After half of the buoyancy on top of an underwater vehicle; 300 m depth, 40 a year. Datum: x from the centre line, y aft of midships, z above the floor, mm.

- Lift: at least 6.5 kg in fresh water.
- Rests at z = 272 on two shelves. M8 studs at (±146, 240) run in bonded tubes, 15.88 outside, that end at z = 393 under 24 mm washers.
- Side walls at x = ±182; the forward float ends at y = 39.5.
- A lifting yoke, 12 thick about y = 40, lies within x = ±78 up to z = 374. Two legs, 16 wide at x = ±70 and 20 thick from z = 402, go on upward to a handle with its underside at z = 435. A hand must fit under it.
- Thruster rings, 118 across: one pair about axes through (±100, 40, 263), leaning outward 28°, with jets along them; one pair level at x = ±120, z = 224, from y = 268 to 310.
- A 10 mm tether rises through the stern on the centre line.

Lift at 30 bar calls for rigid closed-cell foam. At 0.25 g/cm³ it crushes at about 5 MPa, against 3 MPa of sea. The float has about 10 litres, so it lifts 10 × (1 - 0.25) = 7.5 kg.

The curved shape would be slow to carve 40 times a year, so it is cast in a two-part mould, drilled and sealed in a skin.

It is 360 mm wide, 2 mm clear of each wall, and rises to z = 406 in two ridges. The trough between them lies at 386 and leaves 49 mm for a hand under the middle of the handle.

Scoops of 66 mm radius clear the leaning rings by 7 mm and let their jets out. Tunnels of 64 mm radius clear the level rings by 5 mm. The front face is recessed for its half of the yoke, with 1 mm to spare, and a notch at least 40 mm wide passes the tether. The 16 mm bores take the tubes, which carry the clamping force past the foam; 26 mm wells sink the washers.

From z = 402 the legs are thicker and reach y = 50. A recess that ended at y = 47 all the way up would leave foam behind it to z = 403 at x = ±78, 1 mm into the legs. Above z = 401 it is therefore deepened to y = 51, out to x = ±79, which clears them by 1 mm. The forward float's designer is asked for the same on that side, to y = 29.

The model, in CadQuery:

```python
"""Stern float."""

import math
import cadquery as cq

SIDES = (1, -1)


def both_sides(half):
    """An outline that is symmetric about its second axis, from its right half."""
    return [*half, *[(-u, v) for u, v in reversed(half)]]


FLOAT_Z, SEAM_Y, SEAM_GAP = 272, 40, 1
STUD_X, STUD_Y = 146, 240
CANT, CANTED_X, CANTED_Z = 28, 100, 263
LEVEL_X = 120
LEVEL_Z = 224
BEAM_T = 12
HANDLE_FOOT, HANDLE_T = 402, 20
FLOAT_ROWS = [(-288, 168, 298, 361, 348), (-254, 174, 301, 378, 361), (-216, 177, 305, 389, 370), (-177, 179, 310, 396, 376), (-137, 180, 316, 401, 380),
              (-97, 180, 321, 404, 383), (-57, 180, 325, 405, 385), *[(y, 180, 326, 406, 386) for y in range(-17, 200, 40)],
              (222, 180, 328, 406, 386), (260, 180, 330, 405, 386), (296, 179, 331, 403, 385), (330, 176, 331, 399, 383)]
RIDGE_X = 100
SKIRT_Z = 242
STERN_EDGE = 24
NOTCH_EDGE = 10
SCOOP_EDGE = 8
STERN_NOTCH = both_sides([(20, 240), (28, 345)])
NOTCH_R = 17
YOKE_RECESS = both_sides([(90, SKIRT_Z), (90, 376), (79, 376), (79, 420), (61, 420), (61, 385), (51, 376)])
HANDLE_RECESS = both_sides([(79, HANDLE_FOOT - 1), (79, 420)])  # for the legs' thick upper part; the trough between them lies lower
SCOOP_R, TUNNEL_R, TUNNEL_Y = 66, 64, 256
SLEEVE_D = 15.88
WELL_Z = 393
WELL_D = 26


def float_section(y, half, wall, ridge, trough):
    shoulder = wall + 0.75 * (ridge - wall)
    section = (
        cq.Workplane("XZ", origin=(0, y, 0))
        .moveTo(-half, wall)
        .lineTo(-half, SKIRT_Z)
        .lineTo(half, SKIRT_Z)
        .lineTo(half, wall)
        .bezier([(half, shoulder), (half - 15, ridge), (RIDGE_X, ridge)], includeCurrent=True)
        .bezier([(0.65 * RIDGE_X, ridge), (0.55 * RIDGE_X, trough), (0, trough)], includeCurrent=True)
        .bezier([(-0.55 * RIDGE_X, trough), (-0.65 * RIDGE_X, ridge), (-RIDGE_X, ridge)], includeCurrent=True)
        .bezier([(-(half - 15), ridge), (-half, shoulder), (-half, wall)], includeCurrent=True)
        .close()
        .val()
    )
    # lobes and trough become one smooth edge
    return cq.Face.makeFromWires(section).clean().outerWire()


def above_skirt(edge):
    return edge.Center().z > SKIRT_Z + 1


def float_skin():
    """Both floats as one body: trough, stern notch and a scoop over each canted thruster."""
    skin = cq.Workplane(obj=cq.Solid.makeLoft([float_section(*row) for row in FLOAT_ROWS])).clean()
    skin = skin.faces(">Y").edges().filter(above_skirt).fillet(STERN_EDGE)

    notch = (
        cq.Workplane("XY", origin=(0, 0, SKIRT_Z))
        .polyline(STERN_NOTCH).close()
        .extrude(200)
        .edges("|Z and <Y").fillet(NOTCH_R)
    )
    # the rim runs along the top of the notch and down the stern
    skin = skin.cut(notch)
    skin = (
        skin.edges(cq.selectors.BoxSelector((-29, 239, SKIRT_Z + 1), (29, 331, 420)))
        .edges("(not |Z) or >Y")
        .fillet(NOTCH_EDGE)
    )

    c, s = math.cos(math.radians(CANT)), math.sin(math.radians(CANT))
    for k in SIDES:
        canted = cq.Plane(origin=(k * CANTED_X, SEAM_Y, CANTED_Z), xDir=(k * c, 0, -s), normal=(k * s, 0, c))
        skin = skin.cut(cq.Workplane(canted).cylinder(400, SCOOP_R))
        skin = (
            skin.faces("%CYLINDER")
            .filter(lambda f: k * f.Center().x > 0 and f.Center().y < SEAM_Y + SCOOP_R)
            .edges("not %LINE")
            .filter(above_skirt)
            .fillet(SCOOP_EDGE)
        )
    return skin


def stern_float_half():
    """The float abaft the seam, with its half of the recess for the lifting yoke and its handle."""
    abaft = cq.Workplane("XY", origin=(0, SEAM_Y + SEAM_GAP / 2, FLOAT_Z)).box(400, 300, 200, centered=(True, False, False))
    yoke = (
        cq.Workplane("XZ", origin=(0, SEAM_Y, 0))
        .polyline(YOKE_RECESS).close()
        .extrude(BEAM_T / 2 + 1, both=True)
    )
    handle = (
        cq.Workplane("XZ", origin=(0, SEAM_Y, 0))
        .polyline(HANDLE_RECESS).close()
        .extrude(HANDLE_T / 2 + 1, both=True)
    )
    return float_skin().intersect(abaft).cut(yoke).cut(handle)


def stern_float_casting():
    # room for the upper nozzles
    tunnels = (
        cq.Workplane("XZ", origin=(0, TUNNEL_Y, 0))
        .pushPoints([(k * LEVEL_X, LEVEL_Z) for k in SIDES])
        .circle(TUNNEL_R)
        .extrude(-100)
    )
    return stern_float_half().cut(tunnels)


result = (
    stern_float_casting()
    .copyWorkplane(cq.Workplane("XY", origin=(0, 0, 406)))
    .pushPoints([(k * STUD_X, STUD_Y) for k in SIDES])
    .cboreHole(round(SLEEVE_D), WELL_D, 406 - WELL_Z)
)
```
